Inside a robot joint, between the motor and a greased strain-wave gear, something has to carry the rotor's front bearing and keep the grease out of the motor. Zero is the housing face that it lies against; plus is toward the gear.

The housing's pocket is 170 mm in bore. The gear's flange, flat from 138 to 170, presses on the part at +6, and twelve M6 screws on a 158 circle clamp both to the housing. The motor's windings begin at −1. The bearing is 50 × 65 × 7 and lies from 0 to +7. Next to it runs a 48 mm shaft land for a 48 × 62 × 7 lip seal, which should stand 1.5 clear of the bearing. The gear's cup is free inside a 100 circle up to +39, but its thin diaphragm lies at +7 outside that.

Thrust is up to 420 N either way, at 2,800 rpm. 800 a year.

The bearing, the seal and the gear must share one centre, so this is a turned piece: 6061-T6 bar, with the rim at 169.98 for a close fit in the pocket.

The clamped disc is 6 mm thick and flat at the back, since the windings are only 1 mm away. Bearing and seal need more depth than that, so a 71 mm hub stands 11.5 mm forward into the gear's cup, well inside its 100 mm circle.

The bearing goes in from the motor side against a 1.5 mm shoulder, which takes thrust toward the gear. Thrust the other way is held by retaining compound in the 65.02 seat: 420 / (π × 65 × 7) = 0.3 MPa. The 62 mm seal bore is 8.5 deep, which gives the seal its 1.5 mm of air, and a 2 mm lip stops it at the front.

An O-ring groove from 140 to 144 faces the gear's flange. It lies inside the twelve 6.6 mm screw holes, so grease can't creep out along them.

CAD program (build123d, mm):

```python
"""Large bearing plate. Here z runs the other way from the brief's: the housing face that it lies against is at z = 52, and the gear is toward lower z."""

import math
from collections import namedtuple
from types import SimpleNamespace as Sizes
from build123d import *

EDGE = 0.5  # lead-in chamfer
CLOSE = 0.02  # play of what centres a gear or a code ring: g5 in a fine-bored H6, so that it always goes together
BEARING_BOND = 0.02
BEARING_WIDTH, TUBE_BEARING_WIDTH = 7, 4
CLEARANCE = {2.5: 2.9, 3: 3.4, 4: 4.5, 5: 5.5, 6: 6.6, 8: 9, 12: 13.5}
DRILL_POINT = 118
GROOVE_WIDTH = 2
GROOVE_DEEP = 1.15
FLOOR_LEDGE = 4  # the shoulder that a spigot stops on
LARGE_COUPLING = Sizes(d=180, length=20, band=2, bore=164, screw=(6, 16), screw_at=10, pin=5, pin_r=75)
BOARD = 1.6
PILLAR = 6
READ_GAP = 1.3  # code rings to the reading board, which leaves 0.4 over its chips
SHIM = 0.8
LARGE_BOARDS = Sizes(
    name="Large", d=116, hole=31, pillar_r=53, reader=(19.8, 56), reader_screw_y=-51, capacitor_high=10.2,
    carrier=Sizes(bore=98, d=112, plateau=88, window=48, screw_r=52),
    output_ring=Sizes(d=55.5, pairs=64, chip="iC-MU", chip_r=24.3), motor_ring=Sizes(bore=69, d=85.5, pairs=64, chip="iC-MU200", chip_r=38.7),
    sockets={  # kind, x, y, angle of the row
        "bore power": ("Large power", -8, 34, 0), "bore control": ("Five-way", 9, 34, 0), "neck power": ("Large power", 37, -7, 90), "neck control": ("Five-way", 37, 9, 90),
        "motor": ("Large motor", -40, 0, 90), "brake": ("Three-way", 17, -45, 0), "winding": ("Two-way", -12, -47, 0), "encoder": ("Eight-way", 0, -51, 0),
        "wrist power": ("Small power", 15, 24, 0)})
GEAR_SCREWS = 12
BRAKE_PLATE, PLATE_RIM, PLATE_PILOT, SPRING_ROOM = 6.5, 5, 3, 1.5
DISC_HUB, DISC_FLOAT = 6, 2  # the brake disc's hub, and how far it can slide on its flats each way
BORE_SEAL = 5
SEAL_GAP = 1.5
FOOT_PILOT = 1.5
CARRIER_FLOOR, CARRIER_RIM, PLATEAU, CARRIER_LIP = 4, 3.5, 3, 1  # room over the code rings, then three thicknesses
EFFICIENCY = 0.75  # of a strain-wave gear


def module(**sizes):
    """One size of joint, with the stations of its stack worked out along z."""
    s = Sizes(**sizes)
    s.d, s.r = s.coupling.d, s.coupling.d / 2
    s.flange_z = -(s.gap + s.coupling.length)
    s.ring_z = s.flange_z + s.web
    s.race_z = s.ring_z + s.ring_w + 1
    s.hat_z = s.race_z + s.race_w
    s.plate_z = s.hat_z + s.hat
    s.shoulder_z = s.plate_z + s.plate
    s.iron_z = s.shoulder_z + 1 + s.turns
    s.rear_z = s.iron_z + s.iron + s.turns + PLATE_PILOT + 1
    s.rear_bearing_z = s.rear_z + SPRING_ROOM - BEARING_WIDTH
    s.brake_z = s.rear_z + BRAKE_PLATE
    s.brake_end = s.brake_z + s.brake_h
    s.hub_z = s.brake_end + 1  # where the motor's code ring starts, a shim above the end of the flats
    s.flats_z = s.hub_z - DISC_HUB - 2 * DISC_FLOAT
    s.code_z = s.hub_z + 8.5
    s.reader_z = s.code_z + READ_GAP
    s.reader_seat = s.reader_z + BOARD + SHIM
    s.carrier_z, s.floor_z = s.rear_z + PLATE_RIM, s.code_z + CARRIER_FLOOR
    s.pillar_z = s.floor_z + CARRIER_RIM
    s.plateau_z, s.drive_z = s.pillar_z + PLATEAU, s.pillar_z + PILLAR
    s.tube_bearing_z = s.plateau_z - CARRIER_LIP - TUBE_BEARING_WIDTH
    s.tube_end = s.plateau_z + 0.6
    s.seal_z = s.shoulder_z - BEARING_WIDTH - SEAL_GAP
    s.cam_z, s.nose_z = s.ring_z + 4, s.ring_z + 7
    s.foot_z = s.ring_z - BORE_SEAL - FOOT_PILOT
    s.spline_o_ring, s.hat_o_ring = s.cup_d + 3, s.ring_d + 6  # inside both bolt circles
    s.seam_z = s.neck_z + s.seam
    s.tube_seat, s.hook_high = s.tail[1], s.r + s.hook
    s.neck_bore = s.coupling.bore - 2 * FLOOR_LEDGE
    s.cam_r = (s.nose_d + s.shaft_bore) / 4
    s.brake_screw_r = s.brake_d / 2 - 4
    s.plate_screw_r = (s.stator_d + s.frame_d) / 4
    s.rated = min(s.gear_limit, math.floor(s.torque * (s.ratio + 1) * EFFICIENCY))
    return s


LARGE = module(
    name="Large", coupling=LARGE_COUPLING, boards=LARGE_BOARDS, neck_z=93, neck_x=101, seam=60, blend=(5, 45), gap=4, hook=22,
    cap=[(-90, 89, 89.5, 64, 20), (-87, 87, 87, 79, 15), (-80, 85, 84, 92, 9.5), (-73, 54, 66, 98, 9.5), (-63, 21, 44, 103, 9.5), (-50, -4, 23, 106, 9.5), (-32, -22, 5, 107, 9.5)],
    gear_size=40, ratio=160, gear_d=170, ring_d=134, cup_d=102, ring_w=22, race_w=28, hat=4, gear_pcd=158, gear_screw=(6, 50), ring_pcd=122, ring_screw=(8, 20),
    web=15, plate=6, stator_d=135, frame_d=158, rear_bore=172, iron=30, turns=7, rotor_d=84, lead_r=56, lead_slot=24, phase_wire=3.2,
    shaft_bore=35, nose_d=48, cam_screw=(3, 10), seal_d=62, bore_seal=(55, 65), front=("6810", 50, 65), rear=("6809", 45, 58), hub_d=42, ring_seat=39,
    brake_d=96, brake_h=24, brake_screw=(4, 30), carrier_screw=(3, 50), tube_d=32, tube_bore=27, tail=("6706", 30, 37),
    foot_d=46, foot_pcd=38, foot_screw=(3, 10), seam_seal=174, spring_waves=6, preload=90,
    torque=5, rpm=3000, amps=30, brake="8 N m, 14 W", gear_limit=586, peak=841, speed=105,
    grams=dict(cam=640, cup=500, ring=880, inner=1130, outer=1700, stator=1750, rotor=520, brake=720, armature=110, disc=50, motor_ring=85, output_ring=30))
Drilling = namedtuple("Drilling", "at along d depth tap tap_depth sink ream", defaults=(0, 0, 0, False))
UP = Vector(0, 0, 1)


def polar(r, angle, z=0):
    return Vector(r * math.cos(math.radians(angle)), r * math.sin(math.radians(angle)), z)


def spaced(count, first=0):
    return [first + 360 * k / count for k in range(count)]


def tan(angle):
    return math.tan(math.radians(angle))


GEAR_ANGLES = spaced(GEAR_SCREWS)


def chamfered(corners):
    """A half section from corners (r, z) or (r, z, chamfer)."""
    points = []
    for before, (r, z, *size), after in zip(corners[-1:] + corners, corners, corners[1:] + corners[:1]):
        if size and size[0]:
            for other in (before, after):
                step = size[0] / math.hypot(other[0] - r, other[1] - z)
                points.append((r + (other[0] - r) * step, z + (other[1] - z) * step))
        else:
            points.append((r, z))
    return points


def ring_section(bore, d, z0, z1, edge=0):
    return chamfered([(bore / 2, z0, edge), (d / 2, z0, edge), (d / 2, z1, edge), (bore / 2, z1, edge)])


def revolved(points):
    """The solid that a half section (r, z) sweeps about Z."""
    return Solid.revolve(Face(Wire.make_polygon([(r, 0, z) for r, z in points])), 360, Axis.Z)


def turned(points):
    """A piece that is one revolve."""
    with BuildPart() as piece:
        with BuildSketch(Plane.XZ):
            Polygon(*points, align=None)
        revolve(axis=Axis.Z)
    return piece.part


def o_ring_groove(bore, z, way=1):
    """In a face at z that looks up (1) or down (-1)."""
    return revolved(ring_section(bore, bore + 2 * GROOVE_WIDTH, z - way * GROOVE_DEEP, z))


def drills(holes):
    """What each drill, tap and countersink takes away."""
    cutters = []
    for h in holes:
        mouth = (h.tap or h.d) / 2
        side = [(h.sink / 2, -1), (h.sink / 2, 0), (mouth, h.sink / 2 - mouth)] if h.sink else [(mouth, -1)]
        if h.tap:
            side += [(mouth, h.tap_depth), (h.d / 2, h.tap_depth)]
        point = h.d / 2 / tan(DRILL_POINT / 2)
        cutters.append(Plane(h.at, z_dir=h.along).location * revolved([(0, -1), *side, (h.d / 2, h.depth), (0, h.depth + point)]))
    return cutters


def bearing_plate_section(s):
    outside, seat, seal, lip = (s.gear_d - CLOSE) / 2, (s.front[2] + BEARING_BOND) / 2, s.seal_d / 2, s.nose_d / 2 + 1.5
    back, front = s.shoulder_z, s.seal_z - BEARING_WIDTH - 2
    return chamfered([(lip, front, 0.3), (seat + 3, front, EDGE), (seat + 3, s.plate_z), (outside, s.plate_z, EDGE), (outside, back, EDGE), (seat, back, EDGE),
                      (seat, back - BEARING_WIDTH), (seal, back - BEARING_WIDTH, 0.3), (seal, front + 2), (lip, front + 2)])


def bearing_plate_holes(s):
    return [Drilling(polar(s.gear_pcd / 2, a, s.plate_z), UP, CLEARANCE[s.gear_screw[0]], s.plate + 0.5) for a in GEAR_ANGLES]


def drilled(section, holes):
    with BuildPart() as piece:
        add(turned(section))
        add(drills(holes), mode=Mode.SUBTRACT)
    return piece.part


s = LARGE

with BuildPart() as piece:
    add(drilled(bearing_plate_section(s), bearing_plate_holes(s)))
    add(o_ring_groove(s.hat_o_ring, s.plate_z, -1), mode=Mode.SUBTRACT)

result = piece.part
```
